Flat cartons are pulled from a stack by suction cups and must be squared on the way. A blade on a vertical shaft swings behind the leading panel and folds it through 90° about its crease. Design the blade.

- Shaft: 19.05 mm diameter, stainless. Its axis runs parallel to the crease, 26 mm behind the flat board and 2 mm from the crease, on the leading panel's side. Measured down from the drive's mounting face, the shaft is free from 71 to 135 mm.
- Panel: 260 mm from crease to far edge, 250 mm high, of corrugated board.
- The drive gives 3 N·m and takes 0.5 s for the quarter turn.
- The board must not be cut or scored.
- The blade is joined to the shaft for good.
- One per machine, 25 machines a year.

The blade has to push the panel well out from the crease, or the board bows instead of folding. I let it reach 170 mm from the axis. At the end of the turn that is 144 mm past the crease, over half of the panel. At the tip, 3 N·m then gives about 18 N.

It is a flat plate of 3 mm 304, laser-cut, 55 mm high, and sits from 80 to 135 mm on the shaft. That keeps it clear of the drive's hub and ends flush with the shaft. Its straight inner edge meets the shaft's surface and is welded there.

At the root, 3 N·m on a section of 55 × 3.04 mm with rounded edges gives 36 MPa, and the tip bends about 1 mm. A thicker plate would only add weight for the small drive to swing. The two outer corners have 20 mm radii, so no point digs into the board. But the tip's edge bears on the board too, and slides about 26 mm along it towards the crease as the panel folds. Left square from the laser, that edge could score the board. So before the blade is welded on, the tip is rounded to a 1.5 mm radius on both faces. The rounding runs on round the two corners and along the top and bottom edges; only the inner edge stays square, for the weld.

CAD program (FreeCAD, mm):

```python
"""Wing. The z axis is the shaft's axis; it starts at the drive's mounting face and points down in the machine."""

import FreeCAD as App
import Part
from FreeCAD import Vector

GAUGE_11 = 3.04
AXLE = 19.05
WING_LONG = 170
WING_Z = (80, 135)


def tip_edges(shape):
    """The edges whose middles lie on the wing's tip."""
    return [e for e in shape.Edges if abs(e.CenterOfMass.x - WING_LONG) < 1e-4]


wing = Part.makeBox(
    WING_LONG - AXLE / 2, GAUGE_11, WING_Z[1] - WING_Z[0], Vector(AXLE / 2, -GAUGE_11 / 2, WING_Z[0])
)
wing = wing.makeFillet(20, [e for e in tip_edges(wing) if abs(e.CenterOfMass.y) < 1e-4])
# the tip slides along the board; its rounding runs on round the corners and along the top and bottom edges
wing = wing.makeFillet(1.5, [e for e in tip_edges(wing) if abs(e.CenterOfMass.y) > GAUGE_11 / 4])

result = wing
Part.show(result)
```
